In a small air-opened valve, a PTFE stem comes up through the piston and must be held there, so that the piston can lift it. Please design the piece that holds it. Heights are from the piston's top face, on the valve's axis.

The stem has a neck 2.4 mm in diameter from -0.25 to 1.05 mm, then a head 3.4 mm in diameter up to 3.05 mm. A closing spring, 11 mm outside with 1.3 mm wire, stands above the piston and presses down with 45 to 50 N. The valve's cap surrounds the spring with a round pocket, 11.96 mm at its mouth, which lies 0 mm (open) to 0.6 mm (shut) above the piston's top face.

The stem pulls with about 10 N at most. The valve lifts 0.6 mm, about a million times a year. Fitting is by hand, without turning or nicking the stem, and has to be reversible. It is done before spring and cap go on, with the piston in its 18 mm bore, whose wall rises about 2.5 mm above the piston's top face. The place is dry. Four go in each pump: 4,000 a year.

A thread would twist the soft stem, so I use a disc with a keyhole. Its 3.7 mm eye drops over the 3.4 mm head; the disc then slides 2.8 mm sideways, and a 2.6 mm slot takes the 2.4 mm neck. Before it slides, its rim reaches 5.75 + 2.8 = 8.55 mm from the axis, which leaves 0.45 mm to the wall of the bore.

The disc is 1 mm thick, which leaves 0.05 mm under the head. The head bears on about 2.5 mm² round the slot's closed end, so 10 N makes 4 MPa.

Nothing else is needed to lock it. The spring presses it on the piston, and its 11.5 mm rim, which stays at least 0.4 mm inside the pocket, has 0.23 mm of play to the wall, far less than the 2.8 mm that would free the stem.

It is laser-cut from stainless steel 304 and tumbled until the slot has no edge that could nick the PTFE.

CAD program (CadQuery, mm):

```python
"""Stem keeper. Its eye passes the head of the diaphragm's stem, and its slot slides under it; the spring then holds it on the piston, and the cap's pocket keeps it in the middle."""

import cadquery as cq

KEEPER_D = 11.5
KEEPER_T = 1
KEEPER_SLOT_W = 2.6
KEEPER_EYE_D = 3.7
KEEPER_EYE_X = 2.8

slot = (
    cq.Workplane("XY")
    .center(KEEPER_EYE_X / 2, 0)
    .slot2D(KEEPER_EYE_X + KEEPER_SLOT_W, KEEPER_SLOT_W)
    .extrude(KEEPER_T)
)
eye = cq.Workplane("XY").center(KEEPER_EYE_X, 0).circle(KEEPER_EYE_D / 2).extrude(KEEPER_T)

result = cq.Workplane("XY").circle(KEEPER_D / 2).extrude(KEEPER_T).cut(slot).cut(eye)
```
